A fan inside a flat power supply needs a mount that also stops air from running back round it. Datum, in mm: x from the case's left side, z from its underside, y back from the fan's inlet face.

1. Inside the case: x 1.9 to 52.6, z 1.25 to 38.8.
2. Fan: 40 x 40 x 28, 50 g, centred at x 23.4, z 20, in windows of the case's floor and cover; bore 37.6; four 3.5 holes on a 32 square. Two 2.9 x 35 tapping screws come through the upper holes from the front.
3. Behind it lies a circuit board, front edge at y 2.6, top at z 5.6, with M3 screws at y 8.1, x 13.6 and 46. These screws are 6 long and may hold the mount too; board and standoff together are 5.6 thick.
4. Four cables, up to 2.4 thick, pass at the upper right, x 45 to 50.
5. It is lowered in, with the fan, after the board. A live heat sink starts at y 15.
6. Flame-retardant. 100,000 yearly.

The fan leaves about 9 mm open on its right, and air would return there. A 2 mm plate fills the case's section with 0.2 mm of play at each side. I mould it in PBT-GF30 V0, which is stiff when warm, flame-retardant and an insulator near the live sink.

Two pegs, 3 mm long, locate the fan's lower holes. Behind the upper ones, 6 mm bosses give the tapping screws 8 mm of depth; 7 mm is used.

Two lugs, 2 mm thick, lie on the board under its own M3 screws, which still enter the standoffs by 2.4 mm. The lugs are forked, open to the rear, and end at y 12.5, short of the sink. Gussets along the case walls brace them. The left lug reaches across part of the fan's bore, so a bar in the plate backs it there.

A slot open at the top, 5 mm wide and 6 mm deep, takes the cables. The mould opens along the fan's axis: pegs on one side, lugs and bosses on the other.

The part in CadQuery (millimetres):

```python
"""Fan baffle. It shuts the way round the fan and carries it, on two pegs and two screws. The fan's inlet lies on y = 0."""

import cadquery as cq

W = 54.5
H = 40
COVER_T = 0.8
BASE_T = 1
PLAY = 0.1
BASE_X = COVER_T + PLAY  # outside of the base's left wall
INNER_L, INNER_R = BASE_X + BASE_T, W - BASE_X - BASE_T
FAN = 40
FAN_T = 28
FAN_P = 32
FAN_HOLE = 3.5
FAN_BORE = 37.6
FAN_X, FAN_Y = 23.4, 64.4
LINER_T = 0.25
ROOF_T = 0.4
BAFFLE_T, BAFFLE_GAP, PEG_L, WIRE_SLOT, WIRE_SLOT_X = 2, 0.2, 3, (5, 6), 47.5
BOSS_D = 6
BOSS_L = 6
PILOT = 2.3
LUG_T, LUG_L, LUG_W, GUSSET_T, GUSSET_Z = 2, 10.5, 8, 1.5, 26  # the baffle's lugs lie under the main board's front screws
BOARD_Z = 4
BOARD_T = 1.6
DECK = BOARD_Z + BOARD_T
LUG_SCREWS = [(13.6, 100.5), (46, 100.5)]
BOARD_HOLE = 3.2
FRONT = "XZ"  # sketches in x and z; a negative amount goes into the case
SIDE = "YZ"  # sketches in y and z


def span(x0, y0, x1, y1):
    return [(x0, y0), (x1, y0), (x1, y1), (x0, y1)]


FAN_HOLES = [(x, z) for z in (-FAN_P / 2, FAN_P / 2) for x in (-FAN_P / 2, FAN_P / 2)]
FAN_PEGS, FAN_SCREWS = [[(FAN_X + x, H / 2 + z) for x, z in pair] for pair in (FAN_HOLES[:2], FAN_HOLES[2:])]


left, right, low, top = INNER_L + BAFFLE_GAP, INNER_R - BAFFLE_GAP, BASE_T + LINER_T + 0.15, H - COVER_T - ROOF_T - 0.1
rear, shelf = BAFFLE_T + LUG_L, DECK + LUG_T

opening = (
    cq.Workplane(FRONT)
    .center(FAN_X, H / 2)
    .circle(FAN_BORE / 2)
    .extrude(-BAFFLE_T)
    .intersect(cq.Workplane(FRONT).center(FAN_X, H / 2).rect(FAN, top - low - 3).extrude(-BAFFLE_T))
)
sill = cq.Workplane(FRONT).polyline(span(left, DECK, LUG_SCREWS[0][0] + LUG_W / 2, shelf)).close().extrude(-BAFFLE_T)
wire_slot = (
    cq.Workplane(FRONT)
    .center(WIRE_SLOT_X, top)
    .slot2D(2 * WIRE_SLOT[1], WIRE_SLOT[0], 90)
    .extrude(-BAFFLE_T)
)
baffle = (
    cq.Workplane(FRONT)
    .polyline(span(left, low, right, top))
    .close()
    .extrude(-BAFFLE_T)
    .cut(opening)
    .union(sill)
    .cut(wire_slot)
)

# forked lugs, braced along the walls
back = cq.Workplane(FRONT, origin=(0, BAFFLE_T, 0))
for wall, way, (x, y) in ((left, 1, LUG_SCREWS[0]), (right, -1, LUG_SCREWS[1])):
    end, web = x + way * LUG_W / 2, wall + way * GUSSET_T
    foot = back.polyline(span(wall, DECK, end, shelf)).close().extrude(-LUG_L, combine=False, taper=0.5)
    gusset = back.polyline(span(wall, DECK, web, GUSSET_Z)).close().extrude(-LUG_L, combine=False, taper=0.5)
    fork = (
        cq.Workplane("XY")
        .center(x, rear)
        .slot2D(2 * (FAN_Y + FAN_T + rear - y) + BOARD_HOLE, BOARD_HOLE, 90)
        .extrude(shelf)
    )
    baffle = baffle.union(foot.union(gusset)).cut(fork)

slope = (
    cq.Workplane(SIDE)
    .polyline([(BAFFLE_T, GUSSET_Z), (rear, shelf + 1), (rear, GUSSET_Z)])
    .close()
    .extrude(W)
)
baffle = baffle.cut(slope)

# screw bosses, kept within the baffle's outline
outline = back.polyline(span(left, low, right, top)).close().extrude(-BOSS_L, combine=False, taper=0.5)
bosses = (
    back.pushPoints(FAN_SCREWS)
    .circle(BOSS_D / 2)
    .extrude(-BOSS_L, combine=False, taper=0.5)
    .intersect(outline)
)
pilots = cq.Workplane(FRONT).pushPoints(FAN_SCREWS).circle(PILOT / 2).extrude(-(BAFFLE_T + BOSS_L))
pegs = cq.Workplane(FRONT).pushPoints(FAN_PEGS).circle(FAN_HOLE / 2 - 0.05).extrude(PEG_L, taper=1)

result = baffle.union(bosses).cut(pilots).union(pegs)
```
